Operators park a teach tablet on a steel shelf at the front of a welding table. Something must keep it from falling off the front edge.

The shelf is 310 mm long, of 3 mm sheet, and your piece is welded upright on its front edge. The tablet stands on the shelf: 255 mm long, 185 high and up to 64 thick, 1.5 kg. Its grip, with the stop button, sticks out past the shelf's end and must stay free. A hand must still be able to take the tablet by its upper part.

Allow for a knee or a part knocking against the top edge with 100 N. One per table, 150 a year.

What matters is the height. The tablet's middle is about 92 mm above the shelf, so a lip of 102 mm stands above its centre of gravity and the tablet can't tip over it. The upper 83 mm stays free for the hand. The lip hides the lower part of the screen while the tablet is parked.

It is a rectangle of 3 mm S235, 310 x 102 mm, with its two upper corners rounded, cut by laser. It needs no bend, and it matches the shelf's sheet for welding. Its length is the shelf's, so the grip and stop button beyond the end stay in reach.

A knock of 100 N at the top gives 10.2 N m at the weld. On 310 x 3 mm that is 22 MPa.

The two upper corners have a radius of 10 mm, and the free edges are deburred before welding. Left square, the corners would be sharp just where a knee knocks or a hand reaches for the stop button. The laser cuts the radii in the same pass. The lower corners stay square, so the weld keeps its full 310 mm.

The model, in FreeCAD:

```python
"""Holder lip, drawn lying flat: X runs along the shelf, Y is the height above it, Z the sheet's thickness."""

import FreeCAD as App
import Part
from FreeCAD import Vector

HOLDER_Y = (830, 1140)
HOLDER_LIP = 105
HOLDER_T = 3
HOLDER_LIP_R = 10  # of the two upper corners, for knees and hands


def make_holder_lip():  # its free edges are deburred, which is left out
    height = HOLDER_LIP - HOLDER_T
    lip = Part.makeBox(HOLDER_Y[1] - HOLDER_Y[0], height, HOLDER_T)
    upper_corners = [
        e for e in lip.Edges
        if e.BoundBox.ZLength > HOLDER_T / 2 and e.CenterOfMass.y > height / 2
    ]
    return lip.makeFillet(HOLDER_LIP_R, upper_corners)


result = make_holder_lip()
Part.show(result)
```
